The horizontal beam of a welding manipulator, which slides through a carriage.

- Two steel guide rails, 15 x 15 mm, lie along its top, 38.5 mm either side of centre, with M4 screws every 60 mm. They run in four runners, in pairs 210 mm apart.
- Travel is 1,500 mm. The carriage takes 370 mm between its stops, and the head bracket reaches 80 mm back over the front end.
- Right out, the front runners are 1,660 mm behind the front end. The head and its load, 19 kg, act about 190 mm beyond that end.
- Sag matters more than strength.
- A steel rack is screwed below, 38 mm right of centre, looking toward the front end: eight M5 screws at 207.3 mm, the first 257 mm from the front end.
- An 11 mm cable runs along it, protected from spatter.
- Brackets at both ends clamp to M8 slot nuts underneath.
- 120 a year; the machine's two columns can share the section.

Rail seats, cable channel and nut slot all run the full length, so an extrusion gives them in one go. With the columns, 360 lengths a year pay for the die. The alloy is 6063-T6, sawn to 1,500 + 370 + 80 = 1,950 mm and anodised.

The section is 100 mm wide, with sides 42 mm high. Two horns carry the rails at 51 mm. Their seats and 2 mm shoulders are milled, because an extruded face isn't straight enough for ball runners. Between the horns a 54 mm channel shelters the cable.

Stiffness comes largely from the rails. The aluminium alone has 0.54 million mm⁴; with both rails acting as part of it, 1.5 million. So every rail hole gets an M4 thread, 33 per rail. The bending moment of about 470 N m then stresses the underside to only 11 MPa.

Hollows save mass in the sides. Below them the wall stays 8 mm thick, to hold the rack's M5 threads.

The part in FreeCAD (millimetres):

```python
"""Boom, stood on its front end: that end lies on z = 0, the underside (the section's back) on y = 0, and the rails are toward +y."""

import math
import FreeCAD as App
import Part
from FreeCAD import Vector

Y = Vector(0, 1, 0)
Z = Vector(0, 0, 1)
PITCH = {4: 0.7}  # ISO 261 coarse


def row(pitch, count, middle=0):
    return [middle + pitch * (k - (count - 1) / 2) for k in range(count)]


PROFILE_L, PROFILE_W, PROFILE_SIDE, PROFILE_R, PROFILE_WALL = 1950, 100, 42, 5, 4
CHANNEL_W, CHANNEL_FLOOR = 54, 17
SLOT_W, SLOT_LIP, SLOT_ROOM, SLOT_DEEP = 8, 4.5, 16, 13  # slot 8
GUIDE_RAIL, GUIDE_X, HORN_H = 15, 38.5, 51
PROFILE_H = HORN_H + GUIDE_RAIL
SHOULDER_H = 2
BACK_WALL = 8  # takes the rack's screws
SIDE_LINES = (15, 29)  # grooves along each side
GUIDE_SCREWS = row(60, 33, PROFILE_L / 2)
COLUMN_HOLES = [Vector(side * GUIDE_X, HORN_H, z) for side in (1, -1) for z in GUIDE_SCREWS]
BOOM_TIP = -780
RACK_MODULE, RACK_TEETH = 2, 247
RACK_Y = 38
RACK_AHEAD = 86
RACK_PITCH = math.pi * RACK_MODULE
RACK_L = RACK_TEETH * RACK_PITCH
PINION_X = -30
RACK_X = PINION_X - (RACK_AHEAD + 0.5) * RACK_PITCH
RACK_SCREWS = row(33 * RACK_PITCH, 8, RACK_L / 2)
RACK_HOLES = [Vector(RACK_Y, 0, RACK_X + x - BOOM_TIP) for x in RACK_SCREWS]


def bar(width, height, x, y, radius=0):
    """A bar as long as the profile, centred on x and standing on y."""
    box = Part.makeBox(width, height, PROFILE_L, Vector(x - width / 2, y, 0))
    if radius:
        box = box.makeFillet(radius, [e for e in box.Edges if e.BoundBox.ZLength > 1])
    return box


def blind_tap(d, depth):
    """A blind tapped hole, down along -y from the origin."""
    core = d - PITCH[d]
    pilot_depth = depth + 2 * PITCH[d]  # how far it is drilled at full diameter
    thread = Part.makeCylinder(d / 2, depth + 0.5, Vector(0, 0.5, 0), -Y)
    pilot = Part.makeCylinder(core / 2, pilot_depth, Vector(0, 0, 0), -Y)
    tip = Part.makeCone(core / 2, 0, 0.3 * core, Vector(0, -pilot_depth, 0), -Y)
    return thread.fuse([pilot, tip])


def profile():
    """The back lies on y = 0; a rail sits on each horn of the channel, against a shoulder."""
    half, horn, shoulder = PROFILE_W / 2, GUIDE_X + GUIDE_RAIL / 2, GUIDE_X - GUIDE_RAIL / 2
    top_r = 2
    c = math.sqrt(0.5)
    low_x, top_x, top_y = half - PROFILE_R, half - top_r, PROFILE_SIDE - top_r
    # the horn's side runs down past the start of the corner's rounding
    step = PROFILE_R - math.sqrt(PROFILE_R**2 - (horn - low_x) ** 2)

    edges = Part.makePolygon([Vector(0, 0, 0), Vector(horn, 0, 0), Vector(horn, step, 0)]).Edges
    edges.append(Part.Arc(
        Vector(horn, step, 0),
        Vector(low_x + c * PROFILE_R, PROFILE_R - c * PROFILE_R, 0),
        Vector(half, PROFILE_R, 0),
    ).toShape())
    edges.append(Part.makeLine(Vector(half, PROFILE_R, 0), Vector(half, top_y, 0)))
    edges.append(Part.Arc(
        Vector(half, top_y, 0),
        Vector(top_x + c * top_r, top_y + c * top_r, 0),
        Vector(top_x, PROFILE_SIDE, 0),
    ).toShape())
    edges += Part.makePolygon([
        Vector(top_x, PROFILE_SIDE, 0),
        Vector(horn, PROFILE_SIDE, 0),
        Vector(horn, HORN_H, 0),
        Vector(shoulder, HORN_H, 0),
        Vector(shoulder, HORN_H + SHOULDER_H, 0),
        Vector(0, HORN_H + SHOULDER_H, 0),
    ]).Edges
    # the other half, from the top back down to the start
    edges += [e.mirror(Vector(0, 0, 0), Vector(1, 0, 0)) for e in reversed(edges)]
    body = Part.Face(Part.Wire(edges)).extrude(Vector(0, 0, PROFILE_L))

    cuts = [
        bar(CHANNEL_W, PROFILE_H, 0, CHANNEL_FLOOR, 2),
        bar(SLOT_W + 0.2, SLOT_LIP, 0, 0),
        bar(SLOT_ROOM, SLOT_DEEP - SLOT_LIP, 0, SLOT_LIP),
    ]
    for side in (-1, 1):
        # hollows
        cuts.append(bar(half - CHANNEL_W / 2 - 2 * PROFILE_WALL, PROFILE_SIDE - BACK_WALL - PROFILE_WALL,
                        side * (half + CHANNEL_W / 2) / 2, BACK_WALL, 2))
        cuts.append(bar((CHANNEL_W - SLOT_ROOM) / 2 - PROFILE_WALL, CHANNEL_FLOOR - 2 * PROFILE_WALL,
                        side * (CHANNEL_W + SLOT_ROOM + 2 * PROFILE_WALL) / 4, PROFILE_WALL, 2))
        for y in SIDE_LINES:
            groove = bar(1.5, 1.5, 0, -0.75).rotated(Vector(0, 0, 0), Z, 45)
            cuts.append(groove.translated(Vector(side * half, y, 0)))
    return body.cut(cuts).removeSplitter()


guide_hole = blind_tap(4, 7.5)
holes = [guide_hole.translated(p) for p in COLUMN_HOLES]
# M5, through the back wall into the hollow
holes += [Part.makeCylinder(5 / 2, BACK_WALL + 1, p - Y * 0.5, Y) for p in RACK_HOLES]

boom = profile().cut(holes)

result = boom
Part.show(result)
```
